Lid for the tail pod of a soft robot, 50 a year. It covers the drive board, and people will handle the robot by it, so it should be soft.

Datum: the collar's front face, on the body's axis; x runs rearward, heights from the axis. The pod below ends in a flat rim at 13.2 mm. Its half width is about 8.6 mm at x = 20, 12.9 at x = 30 and 10.4 at x = 39. The lid is bonded there.

The board's underside is at the same height. It is 0.8 mm thick, from x = 21.5 to 38.5, up to 11.2 mm either side of the middle, with screw heads 1.3 mm high on top. An air line rises through the board at x = 33.5, leaves the lid there as a 2 mm tube and bends down to the rear. It enters the pod again right at the lid's rear edge, at x = 40.9, sloping 28 degrees off upright.

The battery lead comes in at the front, in a 2 mm sleeve at x = 23 and 16.1 mm up, rising 13 degrees forward. It gets tugged and must not slip.

The board itself can locate the lid. A rebate round the board's outline, with 0.1 mm to spare, drops over its edge, and the rim outside it lands on the pod for bonding. At the widest place that rim is about 1.6 mm.

From there the silicone rises to 18.9 mm with a 1.3 mm wall, which leaves over 3 mm above the board for screw heads and the lead's solder joints. The outside carries on the pod's curve, so there is no step to catch.

The tube passes through a 2.2 mm hole. Where it comes down again, a notch of the same width is cut 1.2 mm into the lid's rear edge, which leaves 1.1 mm of rim before the rebate.

The lead's sleeve is 2 mm, and its hole 1.6 mm, so the silicone grips it all round. That alone doesn't hold a tug: silicone of about 1 MPa, stretched by a quarter, presses with some 0.13 MPa on 11 mm² of sleeve, so it slips at about 1.5 N, and a hand easily pulls 10 N. So the board's designer is asked for a bead of epoxy on the board, over the leads' solder joints and the 2 mm of insulation before them, laid before the lid goes on. It runs from x = 26 to 30, 3 mm wide and 2 mm high, and so clears the screw heads and the lid by over 0.5 mm. On its 12 mm² of board 10 N is 0.8 MPa, and epoxy on FR4 bears over 5 MPa. The leads run straight from the bead into the sleeve, with no slack by which they could slip.

The shape is open below and has no undercut, so one cavity and one core, parted on the rim, will do. Only the lead's hole lies across the draw; it is cored out afterwards.

The part in CadQuery (millimetres):

```python
"""Dome."""

import math
import cadquery as cq

GLUE = 0.1  # bond line
GRIP = 0.2  # by which silicone is drawn into what it grips, a side: twice what a mould strays
TUBE_D = 2
BOARD_T = 0.8
POD_ROWS = [
    (14, 11, -11, 11, 0, 2, 2, 0),
    (15.5, 12, -11.7, 11.5, -0.2, 2.2, 2.3, 0),
    (17.5, 13.6, -12.5, 12.4, -0.6, 2.5, 2.8, 0),
    (20, 14.6, -13.3, 14, -1.2, 2.7, 3.4, 0),
    (23, 15, -14, 16.3, -1.8, 2.8, 3.4, 0),
    (26, 15, -14.4, 18, -2, 2.8, 3.2, 0),
    (30, 15, -14.8, 18.9, -2, 2.8, 3.1, 0),
    (34, 15, -15, 18, -2, 2.7, 3.2, 0),
    (38, 15, -15.2, 14.8, -2, 2.6, 3.4, 0.06),
    (42, 15, -15.4, 11.2, -2.2, 2.5, 3, 0.12),
    (46, 14.2, -15.5, 8.5, -3, 2.4, 2.6, 0.18),
    (49.5, 11.6, -15.3, 6.7, -4, 2.3, 2.3, 0.22),
    (51, 9, -14.8, 5.9, -4.4, 2.2, 2.2, 0.23),
    (51.8, 6, -13.8, 5.3, -4.5, 2.2, 2.2, 0.23),
]
POD_WALL = 1.3
DECK_Z = 13.2  # the halves' rim and the drive board's underside; the pod is two halves and a dome, to leave its moulds
LOOP_X = 33.5
OUTLET_X = 45.5
LOOP_PEAK = 27.2
LOOP_KNEE = 4.6
DRIVE_X0, DRIVE_X1, DRIVE_CORNER = 21.5, 38.5, 2
DRIVE_FRONT_W, DRIVE_W, DRIVE_REAR_W = 8.6, 11.2, 8.4  # half widths
DRIVE_X = (DRIVE_X0 + DRIVE_X1) / 2
LEAD_X, LEAD_Z, LEAD_RISE = 23, 16.1, 13  # where the supply lead enters the dome
SLEEVE_D, SLEEVE_IN, SLEEVE_OUT = 2, 2.4, 3.8
LEAD_PLANE = cq.Plane(
    origin=(LEAD_X, 0, LEAD_Z),
    xDir=(0, 1, 0),
    normal=(-math.cos(math.radians(LEAD_RISE)), 0, math.sin(math.radians(LEAD_RISE))),
)


def rod(a, b, d):
    """A round bar, or the tool for a hole, from a to b."""
    a, b = cq.Vector(a), cq.Vector(b)
    return cq.Solid.makeCylinder(d / 2, (b - a).Length, a, b - a)


def section(row):
    """The outline of one row."""
    x, half, z0, z1, mid, below, above, lean = row

    def flank(side):
        points = []
        for k in range(13):
            c, s = math.sin(k * math.pi / 12), -math.cos(k * math.pi / 12)
            n, high = (above, z1 - mid) if s > 0 else (below, mid - z0)
            r = (abs(c) ** n + abs(s) ** n) ** (-1 / n)
            y, z = side * half * c * r, mid + high * s * r
            points.append(cq.Vector(x + lean * z, y, z))
        step = half * math.pi / 12
        return cq.Edge.makeSpline(
            points,
            tangents=[cq.Vector(0, side * step, 0), cq.Vector(0, -side * step, 0)],
            parameters=list(range(13)),
            scale=False,
        )

    return cq.Wire.assembleEdges([flank(1), flank(-1)])


def spread(rows, count):
    """The rows at even steps, on curves that never overshoot them."""
    steps = [math.hypot(b[0] - a[0], max(abs(v - u) for u, v in zip(a[1:4], b[1:4]))) for a, b in zip(rows, rows[1:])]
    rates = [[(v - u) / h for u, v in zip(a, b)] for a, b, h in zip(rows, rows[1:], steps)]
    slopes = [rates[0], *([2 * p * q / (p + q) if p * q > 0 else 0 for p, q in zip(a, b)] for a, b in zip(rates, rates[1:])), rates[-1]]
    out = []
    for i in range(count):
        s, k = i * sum(steps) / (count - 1), 0
        while k < len(steps) - 1 and s > steps[k]:
            s, k = s - steps[k], k + 1
        t, h = s / steps[k], steps[k]
        out.append([(1 + 2 * t) * (1 - t) ** 2 * a + t * (1 - t) ** 2 * h * p + t * t * (3 - 2 * t) * b + t * t * (t - 1) * h * q for a, b, p, q in zip(rows[k], rows[k + 1], slopes[k], slopes[k + 1])])
    return out


def flowing(rows, count):
    """A smooth solid through the rows."""
    return cq.Workplane(obj=cq.Solid.makeLoft([section(row) for row in spread(rows, count)]))


def inset(rows, wall):
    """The rows of the room behind a wall."""
    out = []
    for k, row in enumerate(rows):
        a, b = rows[max(k - 1, 0)], rows[min(k + 1, len(rows) - 1)]
        thick = [wall * min(math.hypot(1, (b[i] - a[i]) / (b[0] - a[0])), 1.7) for i in (1, 2, 3)]
        out.append((row[0], row[1] - thick[0], row[2] + thick[1], row[3] - thick[2], *row[4:]))
    return out


def above(z):
    """All the space over a height."""
    return cq.Workplane("XY", origin=(0, 0, z)).box(200, 200, 100, centered=(True, True, False))


def loop_holes():
    peak, knee = cq.Vector(LOOP_X, 0, LOOP_PEAK), cq.Vector(OUTLET_X, 0, LOOP_KNEE)
    return [
        rod((LOOP_X, 0, DECK_Z + 2), (LOOP_X, 0, LOOP_PEAK - 6), TUBE_D + 2 * GLUE),
        rod(peak + (knee - peak) * 0.4, peak + (knee - peak) * 0.9, TUBE_D + 2 * GLUE),
    ]


def pod_room_rows(wall=POD_WALL):
    end = POD_ROWS[-1]
    return [*inset(POD_ROWS, wall)[2:-2], (end[0] - wall, end[1] + 1.15 * wall, end[2] + 0.45 * wall, end[3] - 0.7 * wall, *end[4:])]


def dome_blank():
    return flowing(POD_ROWS, 24).intersect(above(DECK_Z))


def drive_outline():
    half = (DRIVE_X1 - DRIVE_X0) / 2
    outline = (
        cq.Workplane("XY")
        .moveTo(-half, -DRIVE_FRONT_W)
        .threePointArc((0, -DRIVE_W), (half, -DRIVE_REAR_W))
        .lineTo(half, DRIVE_REAR_W)
        .threePointArc((0, DRIVE_W), (-half, DRIVE_FRONT_W))
        .close()
        .val()
    )
    return outline.fillet2D(DRIVE_CORNER, outline.Vertices())


def dome_hollow():
    """The room over the drive board, and the rebate by which the dome sits on the board. Its rim runs all round."""
    rebate = (
        cq.Workplane("XY")
        .add(drive_outline())
        .toPending()
        .offset2D(GLUE)
        .extrude(-2 * BOARD_T)
        .translate((DRIVE_X, 0, DECK_Z + BOARD_T))
    )
    hollow = flowing(pod_room_rows(), 20).intersect(above(DECK_Z + BOARD_T / 2)).union(rebate)
    for hole in loop_holes():
        hollow = hollow.union(cq.Workplane(obj=hole))
    return hollow


def lead_hole():
    """The hole that grips the supply lead's sleeve. A tug is taken by epoxy on the drive board."""
    return (
        cq.Workplane(LEAD_PLANE)
        .workplane(offset=-SLEEVE_IN - 2)
        .circle(SLEEVE_D / 2 - GRIP)
        .extrude(SLEEVE_IN + 2 + SLEEVE_OUT)
    )


result = dome_blank().cut(dome_hollow()).cut(lead_hole())
```
